The boom of a robot arm hinges on a 35 mm pin, carried on both sides by a pair of these above a steel column. The column's top plate lies 58 mm below the pin's axis and reaches at least 80 mm to each side of it. Between the pair 110 mm stays free for the boom. The pin's 47 mm head, and a small stop beside it that reaches 27 mm from the axis, bear on the outer face. The boom's cylinder and weight load the pin with up to 17 kN, and slewing adds a peak of 1,650 N m about the vertical. Both bores must share one axis. With two in each robot, 240 are needed a year.

The slewing moment sets the size. Taken as a couple over 122 mm between the two middles, it puts 1,650 / 0.122 = 13.5 kN sideways on each pin hole, 58 mm above the foot.

A plain plate of 12 mm S355 carries this. Its foot is 128 mm wide, so bending there is 13,500 × 58 / (12 × 128² / 6) = 24 MPa. The sides run straight from the foot up to a round of 40 mm radius about the pin. That leaves 22.5 mm of metal round the bore and a full seat for the pin's head and its stop. With half the 17 kN added, the bore takes at most 22,000 / (35 × 12) = 52 MPa.

The outline is laser-cut. Welding would pull two finished holes out of line, so both are bored together once the pair stands on the column.

The model, in CadQuery:

```python
"""Column cheek."""

from math import acos, atan2, cos, hypot, sin
import cadquery as cq

COLUMN_TOP = 1265
CAP_T = 12
CHEEK_T = 12
J2 = (0, 1335)
BOOM_PIN = 35

CAP_TOP = COLUMN_TOP + CAP_T

foot = CAP_TOP - J2[1]

# where the side from the right foot corner touches the round head
angle = atan2(foot, 64) + acos(40 / hypot(64, foot))
x, y = 40 * cos(angle), 40 * sin(angle)

cheek = (
    cq.Workplane("XY")
    .moveTo(-64, foot)
    .lineTo(64, foot)
    .lineTo(x, y)
    .threePointArc((0, 40), (-x, y))
    .close()
    .extrude(CHEEK_T)
    .faces(">Z")
    .workplane(origin=(0, 0, 0))
    .hole(BOOM_PIN)
)

result = cheek
```
